A short steel column, 70 by 50 mm with 3 mm walls, carries the load deck of a transport robot. Each end needs a part that joins it to a plate.

- Lower plate: 5 mm aluminium with 9 mm holes on 104 by 40 mm, the long pitch along the column's 70 mm side. Screws come from below.
- Upper plate: 8 mm aluminium, countersunk for M8 on the same pattern. Screws come from above.
- A cover hides the column, so no tool reaches the joint from the side.
- Over both ends, the column measures 119 mm.
- Loads: about 530 N down, and 250 N sideways at 127 mm above the lower plate.
- 1,200 a year, one piece for top and bottom.

Since no spanner reaches the joint from the side, the flange itself must hold the threads. It is a flat plate of 8 mm S235, laser-cut, with four M8 threads, and is welded to the tube's end.

The thread sets the thickness, not the bending. The side load makes 250 × 127 = 31,750 N mm, which is 305 N at each end of the 104 mm pitch. Over 17 mm from tube to screws that bends the plate by 305 × 17 / 683 = 8 MPa.

At 130 by 64 mm the plate leaves 12 to 13 mm from each screw's axis to the edge, and room for a weld all round the tube. The corners have a 6 mm radius. A slot of 50 by 30 mm in the middle leaves the tube's bore open.

The pattern is symmetrical, so the same piece fits both ends.

The model, in build123d:

```python
"""Column flange."""

from build123d import *

SIDES = (1, -1)


def corners(w, h, x=0, y=0):
    return [(x + s * w / 2, y + end * h / 2) for end in (-1, 1) for s in SIDES]


COLUMN_TUBE = (70, 50, 3)
COLUMN_FLANGE = (130, 64, 8)
COLUMN_PITCH = (104, 40)
UP = (0, 0, 1)


def facing(way, *points):
    """Places at the points, their z along `way`."""
    return [Plane(p, z_dir=way).location for p in points]


def level(points, z):
    return [(x, y, z) for x, y in points]


def holes(points, d, depth, way=UP):
    with Locations(*facing(way, *points)):
        Hole(d / 2, depth)


with BuildPart() as flange:
    with BuildSketch():
        RectangleRounded(*COLUMN_FLANGE[:2], 6)
        SlotOverall(COLUMN_TUBE[0] - 20, COLUMN_TUBE[1] - 20, mode=Mode.SUBTRACT)
    extrude(amount=COLUMN_FLANGE[2])
    holes(level(corners(*COLUMN_PITCH), 0), 8, COLUMN_FLANGE[2])

result = flange.part
```
